Below each rear motor of a spraying drone hangs a spinning-disc atomiser. This part holds it and lets it swing aside. Depths are below the pivot.

- Pivot: an M8 stud across a fork 18 mm wide, with a rubber washer 1.2 mm thick on each cheek. Drawing the cheeks together must hold the angle by friction.
- Swing: 20° outward to 10° inward. A 6 mm pin crosses the fork 15 mm straight above the pivot and must end the travel.
- Atomiser: 37 mm spigot from 184 to 196 mm, then a 40 mm shoulder. M3 threads at 190 mm, front and back along the pivot's axis.
- Its 29 mm motor rises to 164 mm and needs air.
- A 5.7 mm cable must reach the motor's top from outside.
- Knocks of 100 N, any direction, at 244 mm.
- Pesticide, washing, sun.
- 8,000 a year.

Cable and motor want a hollow body, the fork wants a flat tongue. Moulded in PA6-GF30, both are one piece that neither rusts nor dents.

The tongue is 16 mm thick. With two washers it makes 18.4 mm in an 18 mm fork, so the rubber is always squeezed. It is a 3 mm web with rim, hub and ribs instead of a solid block, which would sink. An arc-shaped slot, 6.2 mm wide, lets the pin travel 30°.

Below it a tube with a 2.5 mm wall widens from 28 to 42 mm to take motor and spigot. The weakest place is the four ribs above the tube: 100 N x 218 mm over about 430 mm³ gives 50 MPa, roughly half of what the damp material bears.

The cable opening, vents and screw holes all run front to back, the way the mould opens. Only the bore needs a slide.

The part in build123d (millimetres):

```python
"""Stalk."""

import math
from collections import defaultdict
from build123d import *

DRAFT = 1.5
RIB_ROOT_R = 0.8
CLEAR = {2: 2.4, 3: 3.4, 4: 4.5, 5: 5.5, 6: 6.6, 8: 9}
STALK_SPLAY = 20
STALK_SWING = 30
FORK_HALF = 9
TONGUE_HALF = 8
STOP_R = 15
STOP_PIN = (6, 28)
STALK_END = -196
HOUSING_SCREW_Z = -190
STALK_VENTS, STALK_SLOT, STALK_SLOT_AT = (-180, -172, -164), (5, 24), (7, -164)
UP, DOWN = Vector(0, 0, 1), Vector(0, 0, -1)


def lean(height, angle=DRAFT):
    return abs(height) * math.tan(math.radians(angle))


def rect(x0, x1, y0, y1):
    return [(x0, y0), (x1, y0), (x1, y1), (x0, y1)]


def centred(width, height, x=0, y=0):
    return rect(x - width / 2, x + width / 2, y - height / 2, y + height / 2)


def inset(points, by):
    """An anticlockwise outline with every side moved inward."""
    corners, moved = [Vector(*p[:2]) for p in points], []
    for a, b, c in zip(corners[-1:] + corners, corners, corners[1:] + corners[:1]):
        n, m = UP.cross(b - a).normalized(), UP.cross(c - b).normalized()
        moved.append(tuple(b + (n + m) * (by / (1 + n.dot(m))))[:2])
    return moved


def rounded(points, radii, closed=True):
    """Lines through the points, with an arc of its radius at each corner."""
    points, corners = [Vector(p) for p in points], []
    for a, b, c, r in zip(points[-1:] + points, points, points[1:] + points[:1], radii):
        u, v = (a - b).normalized(), (c - b).normalized()
        half = math.radians(u.get_angle(v)) / 2
        corners.append((b + u * (r / math.tan(half)), b + (u + v).normalized() * (r / math.sin(half) - r), b + v * (r / math.tan(half))) if r else (b,))
    edges = []
    for k, corner in enumerate(corners if closed else corners[:-1]):
        if len(corner) > 1:
            edges.append(Edge.make_three_point_arc(*corner))
        onward = corners[(k + 1) % len(corners)][0]
        if (onward - corner[-1]).length > 1e-6:
            edges.append(Edge.make_line(corner[-1], onward))
    return Wire(edges)


def outline(points, r=0, holes=()):
    """A flat face; a third number in a point is that corner's own radius."""
    wire = lambda loop: rounded([p[:2] for p in loop], [p[2] if len(p) > 2 else r for p in loop])
    return Face(wire(points), [wire(hole) for hole in holes])


def disc(d, x=0, y=0):
    return Face(Wire.make_circle(d / 2, Plane((x, y, 0))))


def slab(face, z0, z1, plane=Plane.XY):
    return Solid.extrude(plane.offset(z0) * face, plane.z_dir * (z1 - z0))


def prism(points, r, *levels):
    """A drafted body through levels of (height, inset)."""
    return Solid.make_loft([Pos(0, 0, z) * outline(inset(points, by), r).outer_wire() for z, by in levels], ruled=True)


def drafted(points, r, z0, z1, angle=DRAFT):
    """A body of that outline at z0, which narrows toward z1."""
    return prism(points, r, (z0, 0), (z1, lean(z1 - z0, angle)))


def peg(at, way, d, length, angle=0):
    """A cylinder, or a cone that narrows by that draft along its way."""
    plane = Plane(origin=at, z_dir=way)
    return Solid.make_cone(d / 2, d / 2 - lean(length, angle), length, plane) if angle else Solid.make_cylinder(d / 2, length, plane)


def pegs(spots, z0, z1, d, angle=0):
    return [peg((x, y, z0), UP if z1 > z0 else DOWN, d, abs(z1 - z0), angle) for x, y in spots]


def rib(a, b, root, tip, thick, angle=1):
    """A rib from a to b that is thick at its tip and grows toward its root."""
    a, b = Vector(*a), Vector(*b)
    side = UP.cross(b - a).normalized() * (thick / 2)
    return drafted([tuple(p)[:2] for p in (a - side, b - side, b + side, a + side)], 0, tip, root, -angle)


def half_section(points):
    """The (radius, height) section of a round piece."""
    return Plane.XZ * outline(points)


def inside_corners(piece, edges=None):
    """The edges, of all or of these, where two faces meet in a notch."""
    sides = defaultdict(list)
    for face in piece.faces():
        for edge in face.edges():
            sides[edge].append((face, edge))

    def notch(edge):
        (left, run), (right, _) = sides[edge][0], sides[edge][-1]
        return left.normal_at(run @ 0.5).cross(right.normal_at(run @ 0.5)).dot(run % 0.5) < -0.4
    return (edges or piece.edges()).filter_by(notch)


def cut(*bodies):
    add(list(bodies), mode=Mode.SUBTRACT)


STALK_BORE = [(0, -31), (11.5, -33), (13.5, -150), (18.5, -178), (18.7, STALK_END)]


def stop_track(width, z, draft):
    """The arc that the stop pin sweeps in the tongue, so wide, from the middle plane to z."""
    first, last = 90 - STALK_SPLAY, 90 - STALK_SPLAY + STALK_SWING

    def loop(r, height):
        at = lambda radius, angle, along=0: Vector(radius, along, height).rotate(Axis.Z, angle)
        points = [at(STOP_R + r, first), at(STOP_R + r, 90), at(STOP_R + r, last), at(STOP_R, last, r), at(STOP_R - r, last), at(STOP_R - r, 90), at(STOP_R - r, first), at(STOP_R, first, -r)]
        return Wire([Edge.make_three_point_arc(*(points * 2)[k:k + 3]) for k in (0, 2, 4, 6)])
    return Solid.make_loft([loop(width / 2, 0), loop(width / 2 - lean(z, draft), z)], ruled=True)


side_on = Plane.XZ.location
with BuildPart() as stalk:
    revolve(half_section([(0, -27), (14, -31), (16, -149), (21, -177), (21.2, STALK_END), *reversed(STALK_BORE)]), Axis.Z)
    # The tongue: a web with a hub, a rim, a walled slot for the stop pin and four ribs down to the tube
    add([side_on * slab(face, -1.5, 1.5) for face in (disc(42), outline(rect(-9.5, 9.5, -30.5, -15)))])
    for z in (TONGUE_HALF, -TONGUE_HALF):
        rim = pegs([(0, 0)], 0, z, 44, 1)[0] - pegs([(0, 0)], 0, z, 38, -1)[0]
        ribs = [rib((side * x, -31), (side * x, end), 0, z, 2.5) for side in (1, -1) for x, end in ((3.2, -5), (9.5, -18.5))]
        add([side_on * body for body in (rim, *pegs([(0, 0)], 0, z, 15, 1), *ribs, stop_track(STOP_PIN[0] + 5, z, 1))])
    fillet(inside_corners(stalk, stalk.edges().filter_by(lambda edge: (edge @ 0.5).Z > STALK_BORE[0][1])), RIB_ROOT_R)
    cut(*(side_on * stop_track(STOP_PIN[0] + 0.2, z, -0.6) for z in (TONGUE_HALF, -TONGUE_HALF)), peg((0, -FORK_HALF, 0), (0, 1, 0), 8.3, 2 * FORK_HALF))
    cut(side_on * slab(outline(centred(9, 28, 0, -52), 4), -20, 20), peg((0, -25, HOUSING_SCREW_Z), (0, 1, 0), CLEAR[3], 50))
    # Vents round the motor: three holes between two slots
    cut(*(peg((0, -25, z), (0, 1, 0), 3, 50) for z in STALK_VENTS))
    cut(*(side_on * slab(outline(centred(*STALK_SLOT, side * STALK_SLOT_AT[0], STALK_SLOT_AT[1]), 2), -25, 25) for side in (1, -1)))

result = stalk.part
```
